- Joins one leg of a cargo drone's landing skid to the body's lower side rail.
- Datum: the rail's lower outer edge. x is counted from the aircraft's middle, y outward, z up.
- Rail: 30 wide (y = -30 to 0), 35 mm high. Four M5 bolts pass through it along y, at x = -213 and -237, z = 8 and 27.
- Leg: its end face, 28 mm across, centres on x = -210, y = -4, z = -21. The leg runs down and outward, 20° from vertical. It has a central pilot, 14 mm across and 2.5 long, with an M10 thread inside.
- A strip under the rail ends at x = -134; a post stands inward of y = -30.
- Landing: 993 N up the leg, with about 80 N·m of sideways bending and up to 243 N·m fore and aft at its end.
- Outdoors, dirt and water.
- 240 a year.

The leg leans only across the rail, so the sloping seat, the floor under the rail and the upstand beside it all share one cross-section. I extrude that section in 6061 and saw it to 154 mm. The 20° seat then comes from the die.

The upstand is 4 mm thick and takes the four M5 bolts; the floor presses on the rail's underside and carries the landing push. Only the leg needs depth, so the section is milled down to a 4 mm floor on both sides of a boss 32 mm wide.

An M10 screw from above draws the leg against its seat. The two bendings together, 256 N·m, try to tip it over the rim: 256 N·m / 14 mm = 18 kN, below the 25 kN or so that a tightened M10 clamps with. A 3 mm deep socket for the pilot centres the leg.

The screw's head sinks into a 17 mm bore, so the rail can lie flat above it. The leg must therefore be screwed on before the mount is bolted up.

The part in CadQuery (millimetres):

```python
"""Leg mount, mirrored. Here the rail's lower outer edge lies at y = 237, z = -183; x is counted from the aircraft's middle."""

import math
import cadquery as cq

LEAD = 0.5  # lead-in of seats and spigots
RING_Y = 237
RING_W = 30
CAGE_TOP = -148
CAGE_H = 35
CAGE_BOLT_Z = 9.5
CAGE_Z, CAGE_BOTTOM = CAGE_TOP - CAGE_H / 2, CAGE_TOP - CAGE_H
POST_X = 225
POST_BOTTOM = -335
POST_BOLT_XS = (POST_X - 12, POST_X + 12)
SILL_T = 3
SILL_Y = 247
SKID_D = 28
SKID_LEAN = 20
LEG_X, LEG_Y, LEG_Z = 210, 233, -204
MOUNT_X0, MOUNT_X1, MOUNT_WALL, MOUNT_BOSS_W = 135, 289, 4, 32
SPIGOT_PILOT_D = 14
SPIGOT_PILOT_L = 2.5
ROOT_SCREW_GRIP, ROOT_SCREW_WAY_D = 9, 17  # an M10 screw draws each spigot against its seat
CLEAR = {3: 3.4, 4: 4.5, 5: 5.5, 6: 6.6, 8: 9, 10: 11}
SIDES = (1, -1)


def sin(angle):
    return math.sin(math.radians(angle))


def cos(angle):
    return math.cos(math.radians(angle))


def tan(angle):
    return math.tan(math.radians(angle))


def block(x0, x1, y0, y1, z0, z1):
    return cq.Workplane(origin=((x0 + x1) / 2, (y0 + y1) / 2, (z0 + z1) / 2)).box(abs(x1 - x0), abs(y1 - y0), abs(z1 - z0))


MOUNT_FLOOR = CAGE_BOTTOM - SILL_T - 1


def mount_section():
    """The leg mounts' extrusion, in y and z: an angle with a sloping seat under it."""
    inner = RING_Y - RING_W + 0.5
    outer = RING_Y + MOUNT_WALL
    seat = [(y, LEG_Z + (y - LEG_Y) * tan(SKID_LEAN)) for y in (SILL_Y, LEG_Y - SKID_D / 2 - 1)]
    bottom = seat[1][1]
    return (
        cq.Workplane("YZ", origin=(MOUNT_X0, 0, 0))
        .moveTo(inner, CAGE_BOTTOM)
        .lineTo(RING_Y, CAGE_BOTTOM)
        .lineTo(RING_Y, CAGE_TOP)
        .lineTo(outer - 1, CAGE_TOP)
        .tangentArcPoint((outer, CAGE_TOP - 1), relative=False)
        .lineTo(outer, CAGE_BOTTOM + 1)
        .tangentArcPoint((outer + 1, CAGE_BOTTOM), relative=False)
        .lineTo(SILL_Y, CAGE_BOTTOM)
        .lineTo(*seat[0])
        .lineTo(*seat[1])
        .lineTo(inner + 3, bottom)
        .tangentArcPoint((inner, bottom + 3), relative=False)
        .close()
    )


def spigot_hole():
    """The pilot with its 90 degree mouth, the root screw's hole and the way to its head, along the leg."""
    pilot_r, screw_r, way_r = SPIGOT_PILOT_D / 2, CLEAR[10] / 2, ROOT_SCREW_WAY_D / 2
    pilot_end = SPIGOT_PILOT_L + 0.5
    way_end = ROOT_SCREW_GRIP + CAGE_H / 2
    # local y runs up the leg
    plane = cq.Plane(origin=(LEG_X, LEG_Y, LEG_Z), xDir=(1, 0, 0), normal=(0, -cos(SKID_LEAN), -sin(SKID_LEAN)))
    return (
        cq.Workplane(plane)
        .polyline([
            (0, 0),
            (pilot_r + LEAD, 0),
            (pilot_r, LEAD),
            (pilot_r, pilot_end),
            (screw_r, pilot_end),
            (screw_r, ROOT_SCREW_GRIP),
            (way_r, ROOT_SCREW_GRIP),
            (way_r, way_end),
            (0, way_end),
        ])
        .close()
        .revolve(360, (0, 0, 0), (0, 1, 0))
    )


def make_leg_mount():
    """Wraps the cage rail at +x, +y."""
    mount = mount_section().extrude(MOUNT_X1 - MOUNT_X0)
    for end, boss in ((MOUNT_X0, LEG_X - MOUNT_BOSS_W / 2), (MOUNT_X1, LEG_X + MOUNT_BOSS_W / 2)):
        mount = mount.cut(block(end, boss, 0, SILL_Y, POST_BOTTOM, MOUNT_FLOOR))
    mount = mount.cut(spigot_hole())
    bolts = (
        cq.Workplane("XZ", origin=(0, RING_Y, 0))
        .pushPoints([(x, CAGE_Z + sz * CAGE_BOLT_Z) for x in POST_BOLT_XS for sz in SIDES])
        .circle(CLEAR[5] / 2)
        .extrude(-MOUNT_WALL)
    )
    return mount.cut(bolts)


result = make_leg_mount().mirror("YZ")
```
